This piece closes the top of half a box girder in a 10 t flatbed cart. It lies between two upright walls with 200 mm clear between them, from the girder's mid-length to the end rim, 1,945 mm away. The deck rests on it and on the walls' top edges, so all three must be level. Bending of the girder presses it lengthways with up to 65 kN. A load's foot may put 5 t on 300 x 300 mm right above it. Four go in each cart, 480 a year.

The lengthways force is mild: 65 kN on 200 x 20 mm is 16 MPa. The foot asks more. Two thirds of its 49 kN lie over the 200 mm between the walls and give 33 x 0.2 / 8 = 0.8 kN m on a strip 300 mm long.

Counting on this plate alone, 20 mm takes that at 41 MPa, which leaves room for a narrower foot. 

The shape is a strip of 1,945 x 200 mm, cut from S235 plate and welded in between the walls, flush with their top edges.

Square long edges would leave the welds no room: they can only be laid from above, where a bead would hold the deck off, and one ground level would have almost no throat left. So both upper long edges have a chamfer of 8 mm at 45 degrees; the seams fill it and are ground flush for the deck.

CAD program (CadQuery, mm):

```python
"""Top flange."""

import cadquery as cq

DECK_L = 4000
RIM_W = 55
GIRDER_IN = 600
GIRDER_OUT = 830
GIRDER_W = GIRDER_OUT - GIRDER_IN
WEB_T = 15
FLANGE_T = 20
WELD_CHAMFER = 8  # at 45 degrees; the seams fill it and are ground flush for the deck

half = GIRDER_W / 2 - WEB_T

result = (
    cq.Workplane("XY")
    .box(DECK_L / 2 - RIM_W, 2 * half, FLANGE_T, centered=(False, True, True))
    .edges("|X and >Z")
    .chamfer(WELD_CHAMFER)  # both upper long edges
)
```
